The suction fan of our workshop dust collector needs its vanes. Eight of them stand radially under a flat backplate of 380 mm diameter and drive air out through a conical shroud. The wheel turns at 2,800 rpm, and starting torque peaks at 18 N·m.

Measure downward from the backplate's underside. The shroud's upper face lies 40 mm down at its rim, of 189.5 mm radius. It runs straight to 68 mm down at 115 mm radius, then rounds into a neck of 216 mm bore, where the air enters. A fixed inlet mouth, 206 mm across, ends 76 mm down and must not be touched. The hub in the middle is 45 mm in diameter.

The air carries fine wood dust, and the finished wheel gets balanced. We need 16,000 vanes a year.

At 16,000 a year a blanking die pays, and blanks from one die weigh nearly the same, which leaves less to balance. I chose 2 mm S235, which welds readily to backplate and shroud.

The vane is flat and radial, so the centrifugal load stays in its own plane and doesn't bend it. It weighs 7,260 mm² × 2 mm × 7.85 g/cm³ = 114 g, with its centre at 121 mm radius. At 293 rad/s that pulls with 0.114 × 293² × 0.121 = 1,180 N. The 145 mm edge on the backplate alone would carry this at an average of 1,180/(145 × 2) = 4 MPa.

The outer lower edge follows the shroud, from 40 mm deep at the tip to 67.6 mm at 116.5 mm radius, just clear of the neck's rounding. From there the edge rises to 25 mm deep at 45 mm radius. That leaves the eye open for air turning outward, and keeps the vane above the fixed inlet mouth.

The part in FreeCAD (millimetres):

```python
"""Impeller vane."""

import FreeCAD as App
import Part
from FreeCAD import Vector

FAN_D = 380
BLADE_TIP_H = 40
BLADE_EYE_H = 70
SHROUD_KNEE = 110
SHROUD_CORNER = 10
FAN_EYE = 216
HUB_D = 45
BLADE_T = 2
SHROUD_T = 1.5


def half_section(*points):
    """A closed outline of (r, z) points, to extrude."""
    corners = [Vector(r, 0, z) for r, z in points]
    return Part.Face(Part.makePolygon(corners + corners[:1]))


def shroud_z(r):
    """How far under the backplate the shroud's cone lies at the radius r."""
    return -BLADE_EYE_H + (BLADE_EYE_H - BLADE_TIP_H) * (r - SHROUD_KNEE) / (FAN_D / 2 - SHROUD_KNEE)


root, heel = HUB_D, FAN_EYE / 2 + SHROUD_CORNER - SHROUD_T
section = half_section((root, 0), (root, -25), (heel, shroud_z(heel)), (FAN_D / 2, -BLADE_TIP_H), (FAN_D / 2, 0))
blade = section.translated(Vector(0, -BLADE_T / 2, 0)).extrude(Vector(0, BLADE_T, 0))

result = blade
Part.show(result)
```
